This front door of an outdoor key box carries keypad, drive and cells; 50,000 a year. Millimetres: x from centreline, y up from foot, z forward from back.

Body opening: top y 101.3, arched at R 200 with R 16 corners, half-width 33.3 at y 34, sides hollow at R 620, foot open in front of a sill at z 17.3; ledge 2.5 wide at z 34.75, but at z 33.3 above y 45, for a foam seal, and at z 33 or less below y 13. Pins: Ø3.9, x ±22.5 to ±31, y 6, z 22.5; the door swings 90°. Bolt: 12 × 6, z 24.5 to 30.5, leaves through the top at x 0. Keys: Ø7.2, pitch 14.8 × 12.5, three by four about y 51.

M2 screws hold the board (front z 39.5) at (±18.5, 20), (±7.4, 63.5), (±11, 80.6); the cover (z 21) at (±25.2, 15), (±26.6, 61), (±22.5, 91.3); the drive (z 24.3) at (±26.6, 81). A Type-C plug, 12.35 × 6.5, enters from below at z 41.1.

Worst load: 100 N outward on the locked free edge.

Fourteen screw bosses, a tray and a hinge in one piece point to a casting. Zinc takes the 2 mm walls and the small cast screw holes, 1.9 mm at the mouth, which thread-rolling M2 screws enter without drilling. Only the hinge eyes are drilled, to 4.2 mm.

The flange keeps a 0.5 mm gap in the opening. Behind it a rim, 3 mm thick at its root and 2.3 at its edge, runs back to z 21, stiffens the door and makes the tray that the cover closes. The bolt leaves through a 12.4 × 6.4 mm window in this rim, so a pull on the door goes from bolt to rim and spares the drive.

The keypad panel is raised 7.5 mm. This makes room for the keys above the board, and for a notch in its lower edge that lets the cable's plug in. The heel is rounded at 5.1 mm about the pin axis, so it turns in place as the door swings down.

CAD program (CadQuery, mm):

```python
"""Door."""

import math

import cadquery as cq

OPENING = dict(waist=33.3, waist_y=34, side_r=620, top=101.3, crown_r=200, head_r=16, foot_r=1, base=-8)
PANEL = dict(waist=26.6, waist_y=30, side_r=1500, top=88, crown_r=70, head_r=5, foot_r=5, base=12)
DRAFT = 1
CORE_DRAFT = 1.5
PANEL_DRAFT = 5
FACE_Z, PANEL_Z = 37.5, 45  # depths of door face and panel
LEDGE, LEDGE_Z, GAP = 2.5, 35, 0.5  # width of the body's ledge, back of the door's flange, gap round the flange
HINGE_Y = 6
HINGE_Z = 22.5
HEEL_HALF, KNUCKLE_X, HEEL_RIB, LIP_Y = 30.8, 24.5, (11, 13.5), 3.15
EYE = 4.2
DOOR_WALL, PANEL_WALL, PANEL_R = 2, 2, 3
TRAY_Z, TRAY_Y, TRAY_WALL, TRAY_R = 21, 9.5, 2.3, 5  # rim on the door's back
KEY_PITCH = (14.8, 12.5)
KEY_MID = 51
KEY_HOLE = 7.7
KEYS = [(KEY_PITCH[0] * i, KEY_MID + KEY_PITCH[1] * j) for j in (1.5, 0.5, -0.5, -1.5) for i in (-1, 0, 1)]
BOARD_Z = 39.5
BOARD_Y = 14.4
MAT_SCREWS = [(side * KEY_PITCH[0] / 2, KEY_MID + KEY_PITCH[1]) for side in (-1, 1)]  # between the keys, so that the board stays flat
BOARD_SCREWS = [(-18.5, 20), (18.5, 20), (-11, 80.6), (11, 80.6), *MAT_SCREWS]
COVER_SCREWS = [(-25.2, 15), (25.2, 15), (-22.5, 91.3), (22.5, 91.3), (-26.6, 61), (26.6, 61)]
PLATE_SCREWS = [(-26.6, 81), (26.6, 81)]
BOSS_R = 2.6
PILOT = 1.9
PILOT_DRAFT = 0.6
NOTCH_W, NOTCH_Y = 13.2, 13.3  # takes the 12.35 x 6.5 overmould of a USB Type-C plug
SOCKET = (8.94, 3.26, 6.8)
BOLT_W = 12
BOLT_T = 6
BOLT_Z = 24.5
PLAY = 0.2
MOTOR = (24, 12, 10)
CASE_WALL = 1.2
INSIDE_Z = FACE_Z - DOOR_WALL
PANEL_INSIDE_Z = PANEL_Z - PANEL_WALL
DOOR_Y = FACE_Z * math.tan(math.radians(DRAFT))
HEEL_R = HINGE_Y - DOOR_Y - (LEDGE_Z - HINGE_Z) * math.tan(math.radians(DRAFT))
SILL_Z = HINGE_Z - HEEL_R - HINGE_Y * math.tan(math.radians(DRAFT))
TRAY_END = (LEDGE_Z - TRAY_Z) * math.tan(math.radians(CORE_DRAFT))
FLOOR_Z = INSIDE_Z - CASE_WALL
PLATE_Z = FLOOR_Z - MOTOR[2]


def span(x0, x1, y0, y1, z0, z1, angle):
    """A block given by its edges at z0; it narrows by the angle on the way to z1."""
    if angle < 0:
        grow = abs(z1 - z0) * math.tan(math.radians(-angle))
        return span(x0 - grow, x1 + grow, y0 - grow, y1 + grow, z1, z0, -angle)
    middle = ((x0 + x1) / 2, (y0 + y1) / 2, z0)
    return cq.Workplane("XY", origin=middle).rect(x1 - x0, y1 - y0).extrude(z1 - z0, taper=angle)


def discs(places, d, z0, z1, angle):
    """Round pegs from z0 up to z1; they narrow by the angle on the way."""
    height = z1 - z0
    peg = cq.Solid.makeCone(d / 2, d / 2 - height * math.tan(math.radians(angle)), height)
    return cq.Workplane("XY", origin=(0, 0, z0)).pushPoints(places).eachpoint(lambda at: peg.moved(at), True)


def outline(shape, inset, z0, z1, angle, **changes):
    """The solid outline from z0 to z1; it narrows by the angle on the way."""
    s = {**shape, **changes}
    end = inset + abs(z1 - z0) * math.tan(math.radians(angle))
    (low, low_inset), (high, high_inset) = sorted([(z0, inset), (z1, end)])
    up = cq.Vector(0, 0, 1)

    # centres of the crown, the side and the rounded corners
    crown = cq.Vector(0, s["top"] - s["crown_r"], low)
    side = cq.Vector(s["waist"] + s["side_r"], s["waist_y"], low)
    foot_y = s["base"] + s["foot_r"]
    foot_x = side.x - math.sqrt((s["side_r"] + s["foot_r"]) ** 2 - (foot_y - side.y) ** 2)
    foot = cq.Vector(foot_x, foot_y, low)
    to_crown, to_side = s["crown_r"] - s["head_r"], s["side_r"] + s["head_r"]
    line = side - crown
    along = (to_crown**2 - to_side**2 + line.Length**2) / (2 * line.Length)
    line = line.normalized()
    head = crown + line * along + up.cross(line) * math.sqrt(to_crown**2 - along**2)

    def flip(v):
        return cq.Vector(-v.x, v.y, v.z)

    # centre, radius (negative where hollow), first and last direction
    right = [
        (foot, s["foot_r"], cq.Vector(0, -1, 0), side - foot),
        (side, -s["side_r"], head - side, foot - side),
        (head, s["head_r"], side - head, head - crown),
    ]
    top = (crown, s["crown_r"], head - crown, flip(head - crown))
    left = [(flip(c), r, flip(b), flip(a)) for c, r, a, b in reversed(right)]

    walls = []
    for centre, r, a, b in [*right, top, *left]:
        cone = cq.Solid.makeCone(
            abs(r - low_inset), abs(r - high_inset), high - low, centre, up, math.degrees(a.getAngle(b))
        ).rotate(centre, centre + up, math.degrees(math.atan2(a.y, a.x)))
        walls += [face for face in cone.Faces() if face.geomType() == "CONE"]
    sill = [
        cq.Vector(-foot_x, s["base"] + low_inset, low),
        cq.Vector(foot_x, s["base"] + low_inset, low),
        cq.Vector(foot_x, s["base"] + high_inset, high),
        cq.Vector(-foot_x, s["base"] + high_inset, high),
    ]
    walls.append(cq.Face.makeFromWires(cq.Wire.makePolygon(sill, close=True)))

    caps = []
    for z in (low, high):
        rim = [edge for wall in walls for edge in wall.Edges() if abs(edge.Center().z - z) < 1e-3]
        caps.append(cq.Face.makeFromWires(cq.Wire.assembleEdges(rim)))
    return cq.Workplane(obj=cq.Solid.makeSolid(cq.Shell.makeShell(walls + caps)))


def tray(inset, z0, z1):
    """The form of the rim on the door's back, filled; it narrows from z0 to z1."""
    return outline(
        OPENING, LEDGE + GAP + inset, z0, z1, CORE_DRAFT, base=TRAY_Y - LEDGE - GAP, foot_r=TRAY_R + LEDGE + GAP
    )


def panel_form(inset, z0, z1):
    return outline(PANEL, inset + (z0 - FACE_Z) * math.tan(math.radians(PANEL_DRAFT)), z0, z1, PANEL_DRAFT)


def boss(at, z, ways):
    """A boss that runs into the rim; two ways are a quarter turn apart."""
    height = PANEL_Z - z
    root_r = BOSS_R + height * math.tan(math.radians(DRAFT))
    body = cq.Workplane(obj=cq.Solid.makeCone(BOSS_R, root_r, height, angleDegrees=180 / len(ways)))
    body = body.rotate((0, 0, 0), (0, 0, 1), ways[-1] + 90)
    for way in ways:
        arm = (
            cq.Workplane("YZ")
            .polyline([(-BOSS_R, 0), (BOSS_R, 0), (root_r, height), (-root_r, height)])
            .close()
            .extrude(2 * BOSS_R)
        )
        body = body.union(arm.rotate((0, 0, 0), (0, 0, 1), way))
    return body.translate((at[0], at[1], z))


def bolt_window(length=8):
    y = OPENING["top"] - LEDGE - GAP - TRAY_WALL - 1
    grow = PLAY + length * math.tan(math.radians(DRAFT))
    return (
        cq.Workplane("XZ", origin=(0, y + length, BOLT_Z + BOLT_T / 2))
        .rect(BOLT_W + 2 * grow, BOLT_T + 2 * grow)
        .extrude(length, taper=DRAFT)
    )


def socket_opening():
    half = SOCKET[0] / 2 + PLAY
    return span(-half, half, NOTCH_Y - 0.1, BOARD_Y + 3, PANEL_INSIDE_Z, INSIDE_Z, -3)


def round_root(body):
    """Rounds the inner corner around what stands on the second level from below."""
    level = sorted(body.faces("|Z").vals(), key=lambda face: face.Center().z)[1]
    return body.newObject(level.innerWires()[0].Edges()).fillet(0.4)


drilled = True

heel = span(-HEEL_HALF, HEEL_HALF, DOOR_Y, TRAY_Y + 0.3, LEDGE_Z, HINGE_Z - HEEL_R, DRAFT)
heel = heel.union(span(-HEEL_HALF + 0.8, HEEL_HALF - 0.8, DOOR_Y, TRAY_Y + TRAY_R - 1, LEDGE_Z, TRAY_Z, DRAFT))
heel = heel.faces("<Z").edges("<Y").fillet(HEEL_R)
# pockets between knuckles and ribs; with the door open, the pins can be levered out from them
for x0, x1 in ((-HEEL_RIB[0], HEEL_RIB[0]), (-KNUCKLE_X, -HEEL_RIB[1]), (HEEL_RIB[1], KNUCKLE_X)):
    heel = heel.cut(span(x0, x1, LIP_Y, 2 * TRAY_Y, LEDGE_Z, SILL_Z - 1, -DRAFT))

inside = tray(TRAY_END + TRAY_WALL, TRAY_Z, INSIDE_Z).faces(">Z").edges().fillet(0.4)
inside = inside.union(
    panel_form(PANEL_WALL, INSIDE_Z, PANEL_INSIDE_Z).faces(">Z").edges().chamfer(PANEL_R - PANEL_WALL)
)
for at, z, ways in zip(
    COVER_SCREWS + PLATE_SCREWS,
    [TRAY_Z] * 6 + [PLATE_Z] * 2,
    ([180, 270], [270, 0], [115], [65], [180], [0], [180], [0]),
):
    inside = inside.cut(boss(at, z, ways))
inside = inside.cut(discs(BOARD_SCREWS, 2 * BOSS_R - 0.4, BOARD_Z, PANEL_Z, -2 * CORE_DRAFT))

door = outline(OPENING, GAP, LEDGE_Z, FACE_Z, CORE_DRAFT, base=DOOR_Y - GAP).faces(">Z").edges().fillet(0.4)
door = door.union(panel_form(0, FACE_Z, PANEL_Z).faces(">Z").edges().fillet(PANEL_R))
door = round_root(door)
door = door.union(tray(0, LEDGE_Z, TRAY_Z))
door = round_root(door)
door = door.union(heel)
door = door.cut(inside).cut(bolt_window()).cut(socket_opening())

# notch for the socket plug
notch = (
    cq.Workplane("XY", origin=(0, (5 + NOTCH_Y + 0.1) / 2, PANEL_Z))
    .placeSketch(cq.Sketch().rect(NOTCH_W + 0.6, NOTCH_Y + 0.1 - 5).vertices().fillet(1.2))
    .extrude(FACE_Z - PANEL_Z, taper=3)
)
door = door.cut(notch)
door = door.cut(discs(KEYS, KEY_HOLE, PANEL_INSIDE_Z, PANEL_Z, -2))
for places, z, depth in ((COVER_SCREWS, TRAY_Z, 5.5), (PLATE_SCREWS, PLATE_Z, 5.5), (BOARD_SCREWS, BOARD_Z, 4.3)):
    door = door.cut(discs(places, PILOT, z, z + depth, PILOT_DRAFT))
if drilled:
    for side in (-1, 1):
        eye = (
            cq.Workplane("YZ", origin=(side * (HEEL_HALF + KNUCKLE_X) / 2, HINGE_Y, HINGE_Z))
            .circle(EYE / 2)
            .extrude((HEEL_HALF - KNUCKLE_X + 1) / 2, both=True)
        )
        door = door.cut(eye)

result = door
```
